We need the picture insert for a folding puzzle tile. It shows a different print on each side, on a black ground, through two clear covers that close round it.

The pocket, measured from its centre, is 53.2 mm square and 0.30 mm deep, with 0.5 mm corner radii. Its wall steps in by 1 mm at eight places, centred 13.75 mm either side of the middle of each edge. Each step is 6.4 mm wide at its inner end and 8.4 mm at the pocket's edge.

The covers must close fully on each other, so the insert may never hold them apart, even in humid rooms. It carries no load. Ink adds about 0.03 mm in all. The picture should fill the pocket as far as it can. Yearly need: 1.6 million, at the lowest cost.

With no load and a print on both faces, printed board is the cheapest answer. I choose 0.2 mm. With ink it is 0.23 mm, which leaves 0.07 mm of the pocket's depth for swelling in damp, so the covers still meet.

The outline follows the pocket with 0.15 mm of play a side: 52.9 mm square, with eight notches 1 mm deep. The notches are 6.7 mm wide at the floor, a little more than the steps that they clear. The insert can then drop in without being forced, and the picture still reaches almost to the pocket's wall.

The sheet is printed first and then blanked with one steel rule, which cuts the whole outline in a stroke. A rule is bent to shape, so every corner has a 0.5 mm radius. The outline is the same at each quarter turn, so the print alone tells the assembler which way it goes.

CAD program (OpenSCAD, mm):

```openscad
// Card.

$fn = 96;

SIDE = 55;
QUARTER = SIDE / 4;                 // the notches lie this far from the middle of an edge
NOTCH_D = 1;
RIM = 0.9;
CARD_T = 0.2;
CARD_PLAY = 0.15;
CARD_NOTCH_W = 6.4;
CARD_R = 0.5;
eps = 0.01;

// Outline of the card, or of its recess: a square that steps in at the eight notches.
module card_outline(play) {
    edge = SIDE / 2 - RIM - play;
    w = CARD_NOTCH_W / 2 + play;

    difference() {
        square(2 * edge, center = true);
        for (a = [0, 90, 180, 270], y = [-QUARTER, QUARTER])
            rotate(a)
                translate([edge, y])
                    polygon([
                        [eps, -w - NOTCH_D - eps],
                        [eps, w + NOTCH_D + eps],
                        [-NOTCH_D, w],
                        [-NOTCH_D, -w]
                    ]);
    }
}

// Rounds the outer corners, then the inner ones.
module rounded(r) {
    offset(r = -r) offset(delta = r)
        offset(r = r) offset(delta = -r)
            children();
}

translate([0, 0, -CARD_T / 2])
    linear_extrude(CARD_T)
        rounded(CARD_R)
            card_outline(CARD_PLAY);
```
